Design the carrier for a drone's flight controller, which weighs 58 g and is stuck on a foam pad of 44 x 64 x 4 mm. It sits on a 2 mm metal sheet in the nose, over a window 26 mm long fore and aft and 44 mm wide with 3 mm corners. Pad and window share a centre, which is the datum. The sheet has one M3 thread, 40 mm aft of it. Hands and tools reach in only from above and only from 35 mm aft of the datum, so the carrier must slide forward into place with the controller already on it. It has to hold the controller's heading, since the gyroscopes and the compass reference depend on it, and must not rattle under propeller vibration. 80 a year.

With one reachable screw, the far end has to hold itself. I give the tray a toe that hooks 3 mm under the window's forward edge, and a tongue that runs aft to the M3 screw. It goes down through the window and slides forward, and the screw then locks it. A heel 43.6 mm wide fits between the window's sides with 0.2 mm play on each. It is too short to stop a turn alone, but the screw sits 48 mm aft of it, also with 0.2 mm play, and the two together hold the heading to 0.4 / 48, about half a degree. Hooks and a fence on both faces of a plate suit sintering in PA12. The plate is 2 mm thick, and a fence 1.5 mm high and wide locates the pad with 0.2 mm all round. The fence stays below the top of the 4 mm foam, so the controller touches only foam. The tongue is 16 mm wide with a 3.4 mm hole. The toe's tip and the heel's edges are bevelled, so that they find the window without being seen. The slot between plate and toe is 2.5 mm high. At 2.0 mm, the sheet's own thickness, the toe would jam on some trays and rattle on others, since sintering scatters by about 0.2 mm. A strip of soft foam, 1 mm thick and 6 mm wide, is stuck under the plate's forward edge, where it takes up the play and keeps the toe pressed up against the sheet. The bevel on the toe's tip is 0.8 mm deep: sheet and unsqueezed foam measure 3.0 mm together, and no hand can press the tray down there, so the toe needs a mouth of 2.5 + 0.8 = 3.3 mm to slide in and squeeze the foam by itself. With the scatter, at least 3.1 mm of that is left. The foam holds the plate's forward edge about 0.5 mm off the sheet, which tips the controller nose up by half a degree or so; its level is therefore set after the tray is screwed down.

The part in FreeCAD (millimetres):

```python
"""Controller tray."""

import FreeCAD as App
import Part
from FreeCAD import Vector

LEAD_IN = 0.5
FRAME_T, CORNER_R = 2, 3
NOSE_WINDOW = (26, 44)
CONTROLLER_X = -163
DAMPER = (44, 64)
AVIONICS_TRAY_T, FENCE, TONGUE_W, TOE_L, TOE_T, HEEL_L, TRAY_PLAY = 2, 1.5, 16, 3, 1.5, 4, 0.2
TOE_PLAY, TOE_BEVEL = 0.5, 0.8  # soft foam, 1 thick and 6 wide, under the plate's forward edge takes up the play; the bevel lets the toe squeeze it
CONTROLLER_SCREW_X = -123
M3_CLEAR = 3.4
seat = DAMPER
window = NOSE_WINDOW
screw_x = CONTROLLER_SCREW_X - CONTROLLER_X


def rounded_box(length, width, height, radius, corner):
    box = Part.makeBox(length, width, height, corner)
    uprights = [e for e in box.Edges if abs(e.Vertexes[0].Z - e.Vertexes[-1].Z) > height / 2]
    return box.makeFillet(radius, uprights)


length, width = (size + 2 * TRAY_PLAY for size in seat[:2])
far, under = -window[0] / 2, -FRAME_T - TOE_PLAY
heel = far + CORNER_R + HEEL_L

tray = rounded_box(length + 2 * FENCE, width + 2 * FENCE, AVIONICS_TRAY_T + FENCE, 2 + FENCE,
                   Vector(-length / 2 - FENCE, -width / 2 - FENCE, 0))
tray = tray.cut(rounded_box(length, width, FENCE, 2, Vector(-length / 2, -width / 2, AVIONICS_TRAY_T)))
tongue = rounded_box(screw_x + 4, TONGUE_W, AVIONICS_TRAY_T, CORNER_R, Vector(0, -TONGUE_W / 2, 0))

# the heel fits between the window's sides, and together with the screw sets the heading
heel_w = window[1] - 2 * TRAY_PLAY
heel_block = Part.makeBox(HEEL_L, heel_w, FRAME_T, Vector(heel - HEEL_L, -heel_w / 2, -FRAME_T))
heel_block = heel_block.makeChamfer(LEAD_IN, [
    e for e in heel_block.Edges
    if abs(e.CenterOfMass.z + FRAME_T) < 1e-4 and abs(abs(e.CenterOfMass.y) - heel_w / 2) < 1e-4])

profile = [(heel, 0), (far + TRAY_PLAY, 0), (far + TRAY_PLAY, under), (far - TOE_L / 2, under), (far - TOE_L, under - TOE_BEVEL),
           (far - TOE_L, under - TOE_T), (heel, under - TOE_T), (heel, 0)]
toe = Part.Face(Part.makePolygon([Vector(x, -TONGUE_W / 2, z) for x, z in profile])).extrude(Vector(0, TONGUE_W, 0))

tray = tray.multiFuse([tongue, heel_block, toe]).removeSplitter()
tray = tray.cut(Part.makeCylinder(M3_CLEAR / 2, AVIONICS_TRAY_T + 2, Vector(screw_x, 0, -1)))

result = tray
Part.show(result)
```
